This panel holds the 26 ports of a wafer sorter's interface unit in a cabinet opening. Positions are x/y in mm from a lower port, seen from inside.

- D-subs, IEC 60807-3, seated inside, long side along y, with 4-40 screws: 9-way size x −60…100, y 57.5 and x −60…40, y 0, pitch 20; 15-way x 60, 80, y 4.17; 25-way x −80, 100, y 11.03. Wide side to +x, but −x at upper 40…100 and lower −80, 60.
- Four 9-way lie along x, wide side down: x −65…79, pitch 48, y 83.2. One board inside carries the other 22 ports. Hoods span y −17…91.7.
- Jack 15.8x16.5 at −79.6/59.5; 10 mm necks at −40/27.2 and −20/27.2, reaching 15.2 forward, yet behind the cabinet face.
- Opening 220x116 centred at 7/36.9; M3 threads 62.5 above and below its centre, 166 and 154 apart.
- Load 100 N inwards at any D-sub; cleanroom; isopropanol; earths every shell; 200 yearly.

The necks reach 15.2 mm forward of their seat and must stay behind the cabinet face, so the ports sit in a recess. A tray 20 mm deep in 1.2 mm sheet, with its lips on the cabinet, leaves 20 − 1.2 − 15.2 = 3.6 mm.

Stainless 304, passivated and left bare, earths the shells and stands wiping with isopropanol. One laser-cut blank with six bends needs no tool of its own, which suits 200 a year.

The tray measures 218 x 113 mm, which leaves 1 mm at each end of the opening and 1.5 mm at each side. The two 10 mm lips have 4 mm holes: 0.5 mm of play round an M3 screw takes up bending errors. Each corner is cut back 3 mm, past the 2.4 mm outer bend radius, so the bends never meet.

The D-sub cut-outs leave 0.5 mm round a plug's shell. The 3.5 mm screw holes leave 0.33 mm round a 4-40 thread, so that all the screws can enter together.

The model, in CadQuery:

```python
"""Panel."""

from math import radians, tan
import cadquery as cq

COLUMN, UPPER_ROW = 20, 57.5
SHEET, BEND_R, CORNER = 1.2, 1.2, 3
PANEL_L, PANEL_W, PANEL_H, PANEL_MID = 218, 113, 20, (7, 36.9)
LIP_W, LIP_HOLE, LIP_HOLE_Y = 10, 4, 62.5  # M3 screws, with play for the bends; they earth the bare panel to the cabinet
LIP_HOLE_PITCH = {1: 166, -1: 154}  # unequal, so that it fits one way only
CUTOUT_PLAY, LOCK_HOLE = 0.5, 3.5  # play for all the board's screwlocks to enter at once
DE9, HD15, DA15, DB25 = (5, 4), (5, 5, 5), (8, 7), (13, 12)
DSUB = {DE9: (24.99, 30.81, 16.33, 2.77, 2.84), HD15: (24.99, 30.81, 16.33, 2.29, 1.98),
        DA15: (33.32, 39.14, 24.66, 2.77, 2.84), DB25: (47.04, 53.04, 38.38, 2.77, 2.84)}
PLUG, SOCKET = 1, -1  # the side, in x, on which the row of contact 1 lies
HOOD = (34, 17)  # the largest hood of a 9-way cable
NOSE_W = 7.9
NOSE_R = 2.4
SHELL_GAP = 0.25
SHELL_T = 0.4
RJ_AT = (-79.6, 57)
RJ_BODY = (15.8, 16.5, 16)
RJ_SHIFT = 2.5
BANANA_AT = [(c * COLUMN, 27.2) for c in (-2, -1)]
NECK_HOLE = 10.5
LEAD_PITCH, LEAD_Y = 48, UPPER_ROW + sum(HOOD) / 2 + 0.2


def port(column, rows, gender, row=0):
    """The lower screwlocks of a row of ports lie in one line."""
    return rows, gender, cq.Location((column * COLUMN, row + (DSUB[rows][0] - DSUB[DE9][0]) / 2, 0))


PORTS = [*[port(c, DE9, PLUG, UPPER_ROW) for c in range(-3, 2)], *[port(c, DE9, SOCKET, UPPER_ROW) for c in (2, 3)],
         *[port(c, HD15, SOCKET, UPPER_ROW) for c in (4, 5)], port(-4, DB25, SOCKET),
         *[port(c, DE9, PLUG) for c in range(-3, 3)],
         port(3, DA15, SOCKET), port(4, DA15, PLUG), port(5, DB25, PLUG)]
LEAD_PORTS = [(DE9, PLUG, cq.Location((PANEL_MID[0] + (k - 1.5) * LEAD_PITCH, LEAD_Y, 0), (0, 0, 1), -90))
              for k in range(4)]
OPENINGS = PORTS + LEAD_PORTS


def fixings(rows):
    return [(0, side * DSUB[rows][0] / 2) for side in (-1, 1)]


def d_shape(rows, gender, grow=0):
    """The socket's nose, with its ends at 10 degrees, grown all round."""
    width = DSUB[rows][2] + 2 * (NOSE_R + grow) * tan(radians(50)) - 2 * NOSE_R
    return (
        cq.Sketch()
        .trapezoid(width, NOSE_W + 2 * grow, 80, angle=90 * gender)
        .vertices()
        .fillet(NOSE_R + grow)
        .reset()
    )


def dsub_cutout(rows, gender):  # rear mounting
    return (
        d_shape(rows, gender, SHELL_GAP + SHELL_T + CUTOUT_PLAY)
        .push(fixings(rows))
        .circle(LOCK_HOLE / 2)
        .reset()
    )


def jack_cutout():
    return (
        cq.Workplane("XY", origin=(RJ_AT[0], RJ_AT[1] + RJ_SHIFT, 0))
        .rect(RJ_BODY[0] + 2 * CUTOUT_PLAY, RJ_BODY[1] + 2 * CUTOUT_PLAY)
        .extrude(PANEL_H)
        .edges("|Z")
        .fillet(CUTOUT_PLAY)
    )


def lip_holes(y=LIP_HOLE_Y):
    return [(PANEL_MID[0] + end * pitch / 2, PANEL_MID[1] + side * y) for side, pitch in LIP_HOLE_PITCH.items() for end in (-side, side)]


def channel(plane, width, lip=0):
    """Section of the tray: floor, two walls turned away from the board and, if given, their outward lips."""
    x, outer_r = width / 2, BEND_R + SHEET
    half = (
        cq.Workplane(plane)
        .moveTo(0, PANEL_H)
        .lineTo(x - outer_r, PANEL_H)
        .tangentArcPoint((x, PANEL_H - outer_r), relative=False)
    )
    if lip:
        half = (
            half.lineTo(x, SHEET + BEND_R)
            .tangentArcPoint((x + BEND_R, SHEET), relative=False)
            .lineTo(x + lip, SHEET)
            .lineTo(x + lip, 0)
            .lineTo(x + BEND_R, 0)
            .tangentArcPoint((x - SHEET, outer_r), relative=False)
        )
    else:
        half = half.lineTo(x, 0).lineTo(x - SHEET, 0)
    return (
        half.lineTo(x - SHEET, PANEL_H - outer_r)
        .tangentArcPoint((x - outer_r, PANEL_H - SHEET), relative=False)
        .lineTo(0, PANEL_H - SHEET)
        .mirrorY()
    )


# long walls and lips
panel = channel(cq.Plane((*PANEL_MID, 0), (0, 1, 0), (1, 0, 0)), PANEL_W, LIP_W).extrude(PANEL_L / 2 - CORNER, both=True)
# end walls
panel = panel.union(
    channel(cq.Plane((*PANEL_MID, 0), (1, 0, 0), (0, -1, 0)), PANEL_L).extrude(PANEL_W / 2 - CORNER, both=True)
)

for rows, gender, at in OPENINGS:
    panel = panel.cut(cq.Workplane("XY").placeSketch(dsub_cutout(rows, gender).moved(at)).extrude(PANEL_H))
panel = (
    panel.cut(jack_cutout())
    .cut(cq.Workplane("XY").pushPoints(BANANA_AT).circle(NECK_HOLE / 2).extrude(PANEL_H))
    .cut(cq.Workplane("XY").pushPoints(lip_holes()).circle(LIP_HOLE / 2).extrude(PANEL_H))
)

result = panel
```
